A servo lies across a walking robot's foot and rolls the ankle. It needs a carrier that hangs it under the bracket of the joint above.

Datum: the roll axis is y, x runs along the case to its tail, z is up.
- Servo: x from -10.5 to 32.5, top at z = 10.5, faces at y = ±14. M2 threads at x = -8.5 and 30.5, z = 8.5, in both faces.
- Its horn, 9 mm in radius, turns just outside one face.
- The foot's two cheeks swing past at y = ±17.5.
- Bracket above: bears on z = 14.5, centred at x = 7.5, lies flat on x from -5 to 20, and slopes up beyond. It has four M2 screws on a 14 mm circle at 45 degrees and two 2 mm pegs at x = 7.5 ± 6.2.
- A lead's plug, 3.6 x 7.4 mm with a 0.6 mm key on one broad side, must pass down through the carrier.
- Loads: 1.2 N m about y, and the robot's 2.05 kg on one foot.
- 10,000 a year; one piece for both feet.

Only 4 mm separate the servo's top from the bracket's plane, so the carrier is a shallow tray, stamped from 1.5 mm 5052-H32 with its flanges bent down.

Each side flange has an ear at either end for the servo's upper screws. They are 39 mm apart, so 1.2 N m puts only 1,200 / (2 x 39) = 15 N on each. Between the ears the flange is cut back at least to z = 9.3 beside the horn, because the horn turns there with a radius of 9. The lower inner corner of each ear is cut off at 45 degrees. Merely rounded at 2.9 mm, the corners at the nose would come within 8.98 mm of the axis, and the horn would rub on one by 0.02 mm. The cut stays 9.3 mm from the axis and leaves 1.6 mm of metal beside the screw's hole. Both flanges need it, because the horn lies beside one in the left foot and beside the other in the right. The flanges' outer faces lie at 15.6 mm, inside the foot's cheeks.

Bent lips stiffen the two ends of the web. The bracket's four screws enter extruded collars with 2.5 mm of thread. These point down to z = 12 and stay 1.5 mm above the servo. The plug passes through a 4.8 x 19 mm window at the tail end, where the bracket slopes up and away.

The model, in CadQuery:

```python
"""Ankle frame."""

import cadquery as cq

SIDES = (1, -1)
SHEET, BEND_R = 1.5, 1.5
M2 = 2.0
CLEAR = 2.2
COLLAR_D, COLLAR = M2 + SHEET, 1  # an extruded collar gives the sheet 2.5 of thread
PEG_HOLE, PEG_R = 2.05, 6.2
SERVO_FACE = 14
NOSE_SCREW, TAIL_SCREW, SCREW_ROW = -8.5, 30.5, 8.5
HORN_CIRCLE = 7
FORK_PLAY = 0.1  # between each face of the servo and its flange; the screws draw it shut
REACH = 22
WEB_EYE = 6
ANKLE_WAY = (25.8, 0, 4.8, 19, 2)  # passes the ankle roll servo's plug
LIP_FLAT = 1.6
ANKLE_IN = 7.5
ANKLE_DOWN = 36.5

BEND = SHEET + BEND_R  # what a square bend takes from each outside face
CRADLE_WEB = SERVO_FACE + FORK_PLAY - BEND_R
PEGS_ACROSS = [(s * PEG_R, 0) for s in SIDES]


def channel(plane, along, at, top, wide, deep, length):
    """A sheet bent down at both sides, open below; its bends run along an axis."""
    outer = (
        cq.Workplane(plane, origin=(at, 0, top - deep / 2))
        .rect(wide, deep)
        .extrude(length / 2, both=True)
        .edges(f"|{along} and >Z")
        .fillet(BEND)
    )
    inner = (
        cq.Workplane(plane, origin=(at, 0, top - SHEET - deep / 2))
        .rect(wide - 2 * SHEET, deep)
        .extrude(length / 2, both=True)
        .edges(f"|{along} and >Z")
        .fillet(BEND_R)
    )
    return outer.cut(inner)


def ankle_frame():
    """Lies along the ankle roll servo and hangs it under the ankle's bracket."""
    top, middle, half = ANKLE_DOWN - REACH, (NOSE_SCREW + TAIL_SCREW) / 2, (TAIL_SCREW - NOSE_SCREW) / 2
    ear, down, trim = 3, top - BEND - SCREW_ROW, 2.2  # the trim keeps the nose's ears 9.3 from the axis, clear of the horn
    length, across = 2 * (half + ear), 2 * (CRADLE_WEB + BEND)

    # side outline: (from the middle, below the bend, corner radius)
    edge = [(half + ear, -BEND, 0), (half + ear, down + ear, 2.9), (half - ear + trim, down + ear, 1.5),
            (half - ear, down + ear - trim, 1.5), (half - ear, 2.2, 0.8), (7.5, 2.2, 0.8), (6, 1, 0.8)]
    right = [(u, -v) for u, v, r in edge]
    left = [(-u, v) for u, v in reversed(right)]
    side = (
        cq.Workplane("XZ", origin=(middle, 0, top - BEND))
        .polyline(right + left)
        .close()
        .extrude(across / 2 + 1, both=True)
    )
    for u, v, r in edge[1:]:
        for s in SIDES:
            corner = (middle + s * u, 0, top - BEND - v)
            side = side.edges(cq.selectors.NearestToPointSelector(corner)).fillet(r)

    screws = (
        cq.Workplane("XZ", origin=(middle, 0, top - BEND - down))
        .pushPoints([(s * half, 0) for s in SIDES])
        .circle(CLEAR / 2)
        .extrude(across / 2 + 1, both=True)
    )
    cradle = channel("YZ", "X", middle, top, across, BEND + down + ear, length).intersect(side).cut(screws)

    # lips at the nose and the tail
    lips = channel("XZ", "Y", middle, top, length + 2 * BEND, BEND + LIP_FLAT, 18)

    collars = (
        cq.Workplane("XY", origin=(ANKLE_IN, 0, top - SHEET))
        .polarArray(HORN_CIRCLE, 45, 360, 4)
        .circle(COLLAR_D / 2)
        .extrude(-COLLAR)
    )
    web = cq.Workplane("XY", origin=(ANKLE_IN, 0, top))
    taps = web.polarArray(HORN_CIRCLE, 45, 360, 4).circle(M2 / 2).extrude(-SHEET - COLLAR)
    eye = web.circle(WEB_EYE / 2).extrude(-SHEET)
    pegs = web.pushPoints(PEGS_ACROSS).circle(PEG_HOLE / 2).extrude(-SHEET)

    x, y, wide, high, r = ANKLE_WAY
    window = (
        cq.Workplane("XY", origin=(x, y, top))
        .rect(wide, high)
        .extrude(-SHEET)
        .edges("|Z")
        .fillet(r)
    )

    return cradle.union(lips).union(collars).cut(taps).cut(eye).cut(pegs).cut(window)


result = ankle_frame()
```
